Three of these in each motor, 300,000 a year, carry a servo motor's phase currents, 3.8 A continuous and 13.3 A peak, from a connection board to plug-in contacts. In mm, with heights from the shaft axis and lengths rearward from the mounting face: the board's front face is at 57.6, it is 1 thick, and its 1.4 holes lie at height 35.0, 6.5 apart. An insulator's edge at 34.5 supports the piece from below. A fork comes down from above at 55.2 and touches at height 35.3; its jaws stand 0.66 apart, with a 1.5 mouth, and each can give 0.1. The housing's bore, 37.98 in radius, must not be touched. Resin later buries all but the place of contact.

A flat blade on edge gives the fork two smooth rolled faces, and a stamping die makes it in one blank with no bend. I use brass C260, which conducts and solders well, and tin it by 4 µm.

At 0.8 mm thick, the blade spreads jaws that stand 0.66 mm apart by 0.07 mm each, within what they can give. It is 2.3 mm high, so the jaws touch 1.5 mm below its top edge and have surely passed the lead-in. It is 4.2 mm long, with the fork near its middle, which allows for error along the shaft.

The solder pin is 1.0 × 0.8 mm. Its diagonal of 1.28 enters the 1.4 hole, and it stands 0.5 mm out behind the board. The blade's shoulder stops on the board's front face.

Free corners are rounded by 0.4 mm, and tumbling takes the burr off the edge that the fork slides over.

The part in build123d (millimetres):

```python
"""Phase terminal. A blade that stands on edge on the insulator, for a fork from above; its pin points to +x, rearward, from the shoulder at x = 0, which lies on the board's front face at 57.6. y is up, from the insulator's edge at height 34.5."""

from build123d import *

PIN_OUT = 0.5
RING_T = 1
TERMINAL_T = 0.8
TERMINAL_H = 2.3
TERMINAL_L = 4.2
TERMINAL_PIN = 1

with BuildPart() as terminal:
    with BuildSketch() as flat:
        Rectangle(TERMINAL_L, TERMINAL_H, align=(Align.MAX, Align.MIN))
        Rectangle(RING_T + PIN_OUT, TERMINAL_PIN, align=(Align.MIN, Align.MIN))
        fillet([v for v in flat.vertices() if abs(v.X) > 0.1 or v.Y > TERMINAL_PIN + 0.1], 0.4)
    extrude(amount=TERMINAL_T)

result = terminal.part
```
